- Ties the lower run of a toothed belt to the part it drives. A benchtop sampler has two such drives: 1,200 pieces a year.
- Belt: 2 mm pitch, round teeth 0.7 deep, 6 wide, 0.6 from tooth root to back. It lies teeth up on a ledge; heights count from there.
- Beside the belt, 3.2 from its middle, stands a wall 20 long with two M2.5 threads, 10 apart and 4.6 up.
- The returning run's teeth pass 12.1 above the ledge.
- A switch flag 0.8 thick, with two 2.9 holes 10 apart, stands on the far side. Its middle plane is 8.6 from the wall.
- Pull along the belt: up to 40 N.

The belt must not slip at 40 N, so I hold it by its teeth and not by friction. Nine grooves at 2 mm pitch share the pull, 4.4 N a tooth, and fit in a block 19 long on the 20 mm wall.

Each groove is a 1.5 mm circle centred on the underside, so it is 0.75 deep and takes the 0.7 tooth. The underside stands 0.6 above the ledge, which is just the belt's thickness there.

The block is 8 high. Its top ends at 8.6 and leaves 3.5 under the returning run. A width of 8.2 covers the whole belt and puts the flag in its plane. Two 2.9 holes run right through, so one pair of screws holds both clamp and flag.

It is milled from aluminium 6061. The grooves are drilled first, then opened by cutting the outline.

The model, in OpenSCAD:

```openscad
// Belt clamp. Origin between its screws, which run along y. The grooves underneath take nine teeth of the belt.

$fn = 96;

BELT_PITCH = 2;
CLAMP_L = 19;
CLAMP_W = 8.2;
CLAMP_H = 8;
CLAMP_HOLES = 10;
CLAMP_GROOVES = 9;
GROOVE_D = 1.5;
CLEAR = 2.9;

module clamp_profile() {
    difference() {
        square([CLAMP_L, CLAMP_H], center = true);
        for (i = [0 : CLAMP_GROOVES - 1])
            translate([(i - (CLAMP_GROOVES - 1) / 2) * BELT_PITCH, -CLAMP_H / 2])
                circle(d = GROOVE_D);
        for (side = [-1, 1])
            translate([side * CLAMP_HOLES / 2, 0])
                circle(d = CLEAR);
    }
}

rotate([90, 0, 0])
    linear_extrude(height = CLAMP_W, center = true)
        clamp_profile();
```
